- Links a small actuator to the sliding sleeve of a fire nozzle, which changes the jet from solid to fog.
- Datum: the nozzle's axis.
- Sleeve: 172 mm across. A groove 14.2 mm wide, measured along the jet, is cut across it with a flat floor 82 mm from the axis. Two M5 threads in the floor lie 12 mm either side of the middle.
- Actuator rod: 10 mm across, parallel to the jet, 116 mm from the axis. Its end has an M6 thread and meets the lug's rear face.
- Force: 500 N, 800 N peak, both ways, over 40 mm.
- Exposed to water, heat and knocks.
- 60 a year.

The rod runs 116 − 82 = 34 mm above the groove's floor, so the lug is a short cantilever. It is milled from one block of 6061, 36 × 14 × 44 mm, and powder-coated against the weather.

The 14 mm thickness drops into the groove with 0.1 mm a side. A powder coat of 0.06 to 0.12 mm can fill that gap, so the underside and the lowest 4 mm are masked and stay bare. The groove's shoulders take the push, and the screws only hold the lug down.

At peak the foot bends with 800 × 34 = 27 N m. Less its two screw holes it has 25 × 14²/6 = 817 mm³, so the stress is 33 MPa. The same moment pulls each M5 screw with 27/(2 × 0.007) = 1.9 kN.

Those screws pass through the full height, so their heads sit on top, where a key reaches them. A 6.6 mm cross hole takes the rod's M6 screw. It passes between the long screw holes with 6 mm of metal on each side. The upright corners are rounded by 4 mm.

The model, in OpenSCAD:

```openscad
// Sleeve lug. The origin is the middle of its underside, on the groove's floor, 82 mm from the nozzle's axis; z points away from that axis, y along the jet.

$fn = 96;
eps = 0.01;

CLEAR_5 = 5.5;
CLEAR_6 = 6.6;
SLEEVE_FLAT = 82;
ROD_X = 116;
LUG_W = 36;
LUG_T = 14;
LUG_H = 44;
LUG_R = 4;
LUG_SCREWS = [12, -12];

module rectangle(width, height, radius) {
    offset(r = radius)
        square([width - 2 * radius, height - 2 * radius], center = true);
}

difference() {
    linear_extrude(LUG_H)
        rectangle(LUG_W, LUG_T, LUG_R);

    // screw holes
    for (x = LUG_SCREWS)
        translate([x, 0, -eps])
            cylinder(d = CLEAR_5, h = LUG_H + 2 * eps);

    // cross hole at the rod's axis
    translate([0, 0, ROD_X - SLEEVE_FLAT])
        rotate([90, 0, 0])
            cylinder(d = CLEAR_6, h = LUG_T + 2 * eps, center = true);
}
```
